- Carries an electrical cabinet and sets it off the floor.
- The cabinet is 618 mm deep (x) and 645 mm wide (y), weighs about 160 kg and has its underside 170 mm over the floor.
- Datum: the middle of that underside.
- M12 screws join the two at (±275, ±288.5), with nuts below.
- Two M12 anchor rods come down from inside the cabinet at (0, ±272.5) into the concrete.
- Someone may pull at the cabinet's top, 1,885 mm up, with 500 N along x.
- The cabinet is lifted with the plinth on it.
- Wet floor cleaning; 40 a year.

Pulling gives 500 x 1.885 = 943 Nm; the weight holds back 160 x 9.81 x 0.309 = 485 Nm. The anchors must supply the rest: 458 / 0.309 / 2 = 740 N each. Their holes lie 50 mm from the side walls: 740 x 0.05 = 37 Nm. Spreading at 45 degrees from a 24 mm washer, the pull reaches 124 mm of the top: 37,000 / (124 x 3² / 6) = 199 MPa, under the 235 MPa of S235 but with little to spare.

Nothing props the top under the anchors' nuts, so it can't take their usual tightening: a mere 10 Nm pulls with 10 / (0.2 x 0.012) = 4,200 N, over five times as much, and would dish it. The rods must be bonded ones, which need no preload; each nut is turned down by hand and locked with a second. Such rods take 14 mm holes in the concrete, and that drill won't pass the plinth's 13.5 mm: the spots are marked through the plinth, then drilled with the cabinet lifted aside.

The plinth is an upside-down tray, folded from one sheet: a top of 618 x 645 mm with four walls 170 mm deep. Weight spreads over some 2.4 m of wall edge, so the walls are hardly loaded; 3 mm S235 is there for the anchors' pull and for knocks.

The corners are relieved by 9 mm at each wall's end, which lets the brake fold all four sides without a clash. The open underside gives free access to the nuts before the cabinet is set down. All six holes are 13.5 mm, and the cut edges are broken by 0.3 mm.

CAD program (CadQuery, mm):

```python
"""Plinth, drawn upside down: z = 0 is the top's outer face, which meets the cabinet's underside, and the walls rise along +z toward the floor."""

import cadquery as cq


class CABINET:
    deep = 618
    wide = 645
    plinth = 170
    plinth_t = 3
    bolt = 34
    anchor = 50


EDGE_BREAK = 0.3  # on cut edges that a hand meets; blanks that are too large to tumble are brushed on both sides
CLEAR = {3: 3.4, 4: 4.5, 5: 5.5, 6: 6.6, 8: 9, 10: 11, 12: 13.5, 16: 17.5}


def bend_radius(t):
    return t if t < 8 else 1.5 * t


def folded(long, length, deep, t):
    """Sheet bent up at both ends of its long side, which lies along x."""
    r = bend_radius(t)
    inner = (
        cq.Workplane("XY", origin=(0, 0, t))
        .box(long - 2 * t, length, deep, centered=(True, True, False))
        .edges("|Y and <Z")
        .fillet(r)
    )
    return (
        cq.Workplane("XY")
        .box(long, length, deep, centered=(True, True, False))
        .edges("|Y and <Z")
        .fillet(r + t)
        .cut(inner)
    )


def tray(w, h, deep, t):
    """A sheet lying on z = 0 with four edges folded up and relieved corners."""
    sides = folded(h, w - 6 * t, deep, t).rotate((0, 0, 0), (0, 0, 1), 90)
    return folded(w, h - 6 * t, deep, t).union(sides)


def break_edges(sheet, w, h, deep, t, size):
    """Chamfers a tray's cut edges on both sides; small holes, for screws, studs and clinch nuts, stay square."""
    corner = w / 2 + h / 2 - 6 * t  # x + y at the inner corner of each relief

    def on_rim(edge):
        p = edge.Center()
        if p.z > deep - 0.1:
            return edge.Length() > 2 * t
        return abs(p.x) + abs(p.y) > corner + 0.1

    return sheet.edges().filter(on_rim).chamfer(size)


CABINET_BOLTS = [(x * (CABINET.deep / 2 - CABINET.bolt), y * (CABINET.wide / 2 - CABINET.bolt)) for x in (-1, 1) for y in (-1, 1)]
CABINET_ANCHORS = [(0, y * (CABINET.wide / 2 - CABINET.anchor)) for y in (-1, 1)]  # M12 anchor rods pass the plinth and the floor sheet

c = CABINET
part = (
    tray(c.deep, c.wide, c.plinth, c.plinth_t)
    .faces("<Z")
    .workplane(origin=(0, 0, 0))
    .pushPoints(CABINET_BOLTS + CABINET_ANCHORS)
    .hole(CLEAR[12])
)

result = break_edges(part, c.deep, c.wide, c.plinth, c.plinth_t, EDGE_BREAK)
```
